This hinge half joins a folding wing's left outer panel to its centre; two are made a year. Measure v aft along the hinge pin from the leading edge, u outboard square to it, and w up. The 4 mm pin runs in two bushes, 6 mm outside and 8 mm long. The other half's knuckles fill v = 32.1 to 41 and 81 to 89.9, and its stop face is at u = 0. The panel's spar crosses the pin at v = 33.6, 11° off square: two carbon strips 10 mm wide that start at u = 13.3, with w = 4.4 to 18.1 free between them, the upper one falling by 1%. Nothing may rise above 18.1. A locking tongue 12 mm wide, v = 46.5 to 58.5, tops out at w = 15, ends at u = 24 with a cord's nipple 5 mm long outboard of it, and has M3 threads at u = 8 and 18, v = 54.5. A damper's arm is screwed on at u = 25, w = -1.5, against v = 102. Flight load is 30 N m, lifting the tip.

Lift presses the upper stop faces together and pulls on the pin: 30 / 0.016 = 1.9 kN, nearly all at the front knuckle beside the spar. The knuckle is 10 mm across with a 6 mm bore, and hangs under a bar that starts at w = 3.4. So the pull bends its root, 5 mm thick and 8 mm long: 1,900 x 3.4 / (8 x 5² / 6) = 194 MPa. With 1,900 / 40 = 48 MPa of shear that makes about 210 MPa. That suits 7075-T6, which yields near 500 MPa, milled from solid so that bores and stop face share one setting.

The second knuckle stands at v = 90 to 98, as far back as the bar goes, to keep the panel square. A tang 10 mm wide runs between the carbon strips for 64 mm. Each strip passes about 2 kN into it, at 3.2 MPa in the bond. The tang's top falls with the upper strip.

The tongue fits a pocket under a 3 mm roof, held by two countersunk M3 screws from above. A lug at the rear reaches below the pin and has a blind M3 thread for the damper. Anodising protects the surface.

CAD program (build123d, mm):

```python
"""Left outer leaf."""

import functools
import math
from build123d import *

GLUE = 0.1  # bond line
SPAR_Y = 33
SPAR_W = 10
OUTER_CAP = 1
CAP_END = 623
CAP_START = 648
SPAR_SLOPE = 0.0105
FOLD_X = 628
FOLD_SKEW = 11
LEAF_V, LEAF_T, LEAF_LOW, LEAF_TOP = (24, 98), 10, 3.4, 18
KNUCKLE_R, INNER_KNUCKLES, OUTER_KNUCKLES = 5, [(32.1, 41), (81, 89.9)], [(24, 32), (90, 98)]
BUSH_D = 6
INNER_TANG, OUTER_TANG = 560, 712
TONGUE_V = 57
TONGUE_T = 3
TONGUE_ROOT, TONGUE_SCREWS = 24, [(8, 54.5), (18, 54.5)]
QUADRANT_R = 15
QUADRANT_V = 46.5
LATCH_SEAT = -48
LATCH_END = -70
LATCH_PIN = (2, 16)
LATCH_PIN_AT = 2
BOLT_SWITCH_V, LEAF_SWITCH_V, INNER_BAR = 69, 72, 20
DAMPER_V = 102
DAMPER = (18, 30)
DAMPER_ARM = (7, 4)
DAMPER_EYE = (25, -1.5)
SPRING_SEAT_X = 570
SPRING_Y = 53.5
ADD = Mode.ADD
CUT = Mode.SUBTRACT
Y = Vector(0, 1, 0)
Z = Vector(0, 0, 1)


def sin(degrees):
    return math.sin(math.radians(degrees))


def cos(degrees):
    return math.cos(math.radians(degrees))


def outline(points, r=0.0):
    """A polygon whose corners are rounded by r, or by a point's third number."""
    with BuildSketch() as sketch:
        flat = [p[:2] for p in points]
        Polygon(*(flat if sum(a[0] * b[1] - a[1] * b[0] for a, b in zip(flat, flat[1:] + flat[:1])) > 0 else flat[::-1]), align=None)
        for p in points:
            if radius := p[2] if len(p) > 2 else r:
                fillet(sketch.vertices().sort_by_distance((*p[:2], 0))[0], radius)
    return sketch.sketch


def corners(x0, x1, y0, y1):
    return [(x0, y0), (x1, y0), (x1, y1), (x0, y1)]


def prism(shape, z0, z1, on=Plane.XY, r=0.0):
    """A sketch or a list of corners, extruded from z0 to z1 along a plane's normal."""
    return extrude(on.offset(z0) * (outline(shape, r) if isinstance(shape, list) else shape), amount=z1 - z0, dir=on.z_dir, mode=Mode.PRIVATE)


def pad(shape, z0, z1, on=Plane.XY, r=0.0, mode=ADD):
    add(prism(shape, z0, z1, on, r), mode=mode)


def pocket(shape, z0, z1, on=Plane.XY, r=0.0):
    pad(shape, z0, z1, on, r, CUT)


def boss(d, z0, z1, at=(0, 0), on=Plane.XY, mode=ADD):
    add(on.location * Solid.make_cylinder(d / 2, z1 - z0, Plane((*at, z0))), mode=mode)


def bore(d, z0, z1, at=(0, 0), on=Plane.XY):
    boss(d, z0, z1, at, on, CUT)


def turned(profile, at=Location(), mode=ADD):
    """Revolves corners (diameter, z) about Z."""
    add(at * revolve(Plane.XZ * outline([(d / 2, z) for d, z in profile]), Axis.Z, mode=Mode.PRIVATE), mode=mode)


def place(at, z=Z, x=None):
    return Location(Plane(at, z_dir=z) if x is None else Plane(at, x_dir=x, z_dir=z))


def across(x, y):
    """A point of the wing's plan in the left fold's (u, v)."""
    return (x - FOLD_X) * cos(FOLD_SKEW) - y * sin(FOLD_SKEW), (x - FOLD_X) * sin(FOLD_SKEW) + y * cos(FOLD_SKEW)


def meets(u, y):
    """Where the line u of the fold crosses the station y."""
    return FOLD_X + (u + y * sin(FOLD_SKEW)) / cos(FOLD_SKEW), y


DAMPER_END = DAMPER_V + DAMPER_ARM[1] + 0.3 + DAMPER[1]
UW = Plane((0, 0, 0), x_dir=(1, 0, 0), z_dir=(0, -1, 0))  # sketches in (u, w); its normal is -v
RELIEF = KNUCKLE_R + 0.6
SUNK_D = 7
LATCH_BACK = TONGUE_V + 5
LATCH_PIN_U = LATCH_SEAT - LATCH_PIN_AT
SWITCH_SEATS = {"bolt": (LATCH_PIN_U + LATCH_PIN[0] / 2 + 0.02, BOLT_SWITCH_V, -1), "leaf": (-0.02, LEAF_SWITCH_V, 1)}  # for the inner leaf's outline only: its two switches, each with its pressed button's tip and the way it looks
EYE_TAP = (3, 8, 10)


def leaf_plan(way):
    """The outline of the inner (-1) or outer (1) leaf."""
    front, rear, t = SPAR_Y - SPAR_W / 2, SPAR_Y + SPAR_W / 2, way * LEAF_T
    at = lambda u, y, r=0: (*across(*meets(u, y)), r)
    if way < 0:
        seat, back, shelf, deep = (SPRING_Y - 6.5, SPRING_Y + 6.5), LATCH_BACK, SWITCH_SEATS["bolt"][0], BOLT_SWITCH_V + 7
        return [(0, LEAF_V[0]), (t, LEAF_V[0]), at(t, front, 1.6), across(INNER_TANG, front), across(INNER_TANG, rear), at(-24, rear, 3.2), at(-24, seat[0], 3.2), across(SPRING_SEAT_X, seat[0]),
                across(SPRING_SEAT_X, seat[1] + 2), (LATCH_END, TONGUE_V - 5), (LATCH_END, back), (shelf, back, 3.2), (shelf, deep), (shelf + 10, deep), (shelf + 10, back, 3.2),
                (-INNER_BAR, back, 3.2), (-INNER_BAR, DAMPER_END), (t, DAMPER_END), (t, LEAF_V[1], 1.6), (0, LEAF_V[1])]
    end, arm, eye = TONGUE_ROOT + 9, OUTER_KNUCKLES[1][0], DAMPER_EYE[0] + 4
    return [(0, LEAF_V[0]), (t, LEAF_V[0]), at(t, front, 3.2), across(OUTER_TANG, front), across(OUTER_TANG, rear), at(end, rear, 3.2), (end, TONGUE_V + 6, 3), (t, TONGUE_V + 6, 3.2),
            (t, arm, 3.2), (eye, arm), (eye, DAMPER_V), (t, DAMPER_V), (t, LEAF_V[1], 1.6), (0, LEAF_V[1])]


def leaf_blank(way, own, other, cap):
    """Bar, tang and knuckles, with room for the other leaf's knuckles and for the lower spar cap."""
    pad(leaf_plan(way), LEAF_LOW, LEAF_TOP)
    step = [across(*p) for p in corners(*((INNER_TANG - 10, CAP_END + 0.5) if way < 0 else (CAP_START - 0.5, OUTER_TANG + 10)), SPAR_Y - 12, SPAR_Y + SPAR_W / 2 + 3.2)]
    pocket(step, 0, LEAF_LOW + cap + GLUE, r=3.2)
    for v0, v1 in other:
        pocket(corners(-way * 8, way * RELIEF, v0 - (3 if way > 0 and v0 > TONGUE_V or v0 == LEAF_V[0] else 0.1), v1 + (3 if way > 0 and v0 < TONGUE_V or v1 == LEAF_V[1] else 0.1)), 0, RELIEF, r=1.6)
    for v0, v1 in own:
        boss(2 * KNUCKLE_R, -v1, -v0, on=UW)
        pad(corners(0, way * KNUCKLE_R, v0, v1), 0, KNUCKLE_R + 1)


@functools.cache
def make_left_outer_leaf():
    with BuildPart() as part:
        leaf_blank(1, OUTER_KNUCKLES, INNER_KNUCKLES, OUTER_CAP)
        pocket(corners(-6, TONGUE_ROOT + 6, QUADRANT_V - GLUE, TONGUE_V + TONGUE_T / 2 + GLUE), -6, QUADRANT_R, r=2.1)
        span = Plane((*across(CAP_START, SPAR_Y), LEAF_TOP), x_dir=(cos(FOLD_SKEW), sin(FOLD_SKEW), 0), z_dir=(sin(FOLD_SKEW), -cos(FOLD_SKEW), 0))
        pocket([(0, 0), (80, -80 * SPAR_SLOPE), (80, 2), (0, 2)], -SPAR_W / 2 - 0.5, SPAR_W, span)  # the tang falls with the upper cap
        bore(BUSH_D, -LEAF_V[1], -LEAF_V[0], on=UW)
        pad(corners(DAMPER_EYE[0] - 4, DAMPER_EYE[0] + 4, OUTER_KNUCKLES[1][0], DAMPER_V), -KNUCKLE_R, LEAF_LOW)
        tapped(*EYE_TAP, place((DAMPER_EYE[0], DAMPER_V, DAMPER_EYE[1]), Y))
        for u, v in TONGUE_SCREWS:
            turned([(0, QUADRANT_R - 1), (3.4, QUADRANT_R - 1), (3.4, LEAF_TOP - (SUNK_D - 3.4) / 2), (SUNK_D, LEAF_TOP), (0, LEAF_TOP)], Pos(u, v), CUT)
    return part.part


def tapped(d, thread, depth, at):
    """A blind hole for a coarse thread, into -z."""
    core = d - {3: 0.5, 4: 0.7}[d]
    turned([(0, 0), (d, 0), (d, -thread), (core, -thread), (core, -depth), (0, -depth - 0.3 * core)], at, CUT)


result = make_left_outer_leaf()
```
